An energy chain follows a robot's carriage along its track. Its end hangs on an arm of bent 8 mm steel sheet, which the chain pushes and pulls at every start and stop. The arm needs stiffening in that direction.

- Datum: the inside corner of the sheet's upright bend, of 12 mm inner radius. One side, 100 mm wide over the bend, is screwed to the carriage. The other stands out across the track and is 130 mm high near the carriage.
- The chain's middle is 482 mm out from the corner.
- M12 hexagon heads sit on the screwed side. The lowest is centred 30 mm above the sheet's lower edge.
- Load: 500 N along the track, either way, at the chain's middle.
- One per machine, 30 machines a year.

By itself the standing sheet would bend across its 8 mm thickness. The load gives 500 N x 482 mm = 241 Nm, which is about 174 MPa over a height of 130 mm. Reversed at every start and stop, that is too much for a bent and welded part, and the chain's end would sway.

A flat rib in the corner turns the same sheet thickness on edge. It is 92 mm deep at the carriage and 8 thick, so the stress falls to about 21 MPa. The moment fades toward the chain, so the rib tapers to 12 mm at the chain's middle.

The inner corner is cut off by 14 mm each way and clears the bend's 12 mm radius, so both edges lie flat on the sheet. Placed along the lower edge, the rib stays about 12 mm below the nearest screw head.

It is laser-cut from S235 and welded to the bracket.

The part in build123d (millimetres):

```python
"""Bracket rib. Takes the chain's push and pull along the track.

Drawn where it sits on the carriage: the bend's inside corner is at x = -408, y = -392, and the sheet's lower edge at z = -200. Y runs along the track, and the chain lies toward -X."""

import math
from build123d import *

CHAIN_X = -890
CHAIN_END_Y = -400
CARRIAGE_X = 400
BRACKET_THICK, BRACKET_Z, BRACKET_FLANGE = 8, (-200, -70), 100


def outline(corners, radius=0, plane=Plane.XY):
    """A polygon as a face; a corner may carry its own radius as a third number."""
    face = Face(Wire.make_polygon([corner[:2] for corner in corners]))
    for corner in corners:
        if r := corner[2] if len(corner) > 2 else radius:
            face = face.fillet_2d(r, [min(face.vertices(), key=lambda v: math.dist((v.X, v.Y), corner[:2]))])
    return face.moved(plane.location)


def prism(corners, start, end, plane=Plane.XY, radius=0):
    return Solid.extrude(outline(corners, radius, plane.offset(start)), plane.z_dir * (end - start))


x, y, relief = -CARRIAGE_X - BRACKET_THICK, CHAIN_END_Y + BRACKET_THICK, 14
with BuildPart() as part:
    add(prism([(x, CHAIN_END_Y + BRACKET_FLANGE), (CHAIN_X, y + 12), (CHAIN_X, y), (x - relief, y), (x, y + relief)], BRACKET_Z[0], BRACKET_Z[0] + BRACKET_THICK))

result = part.part
```
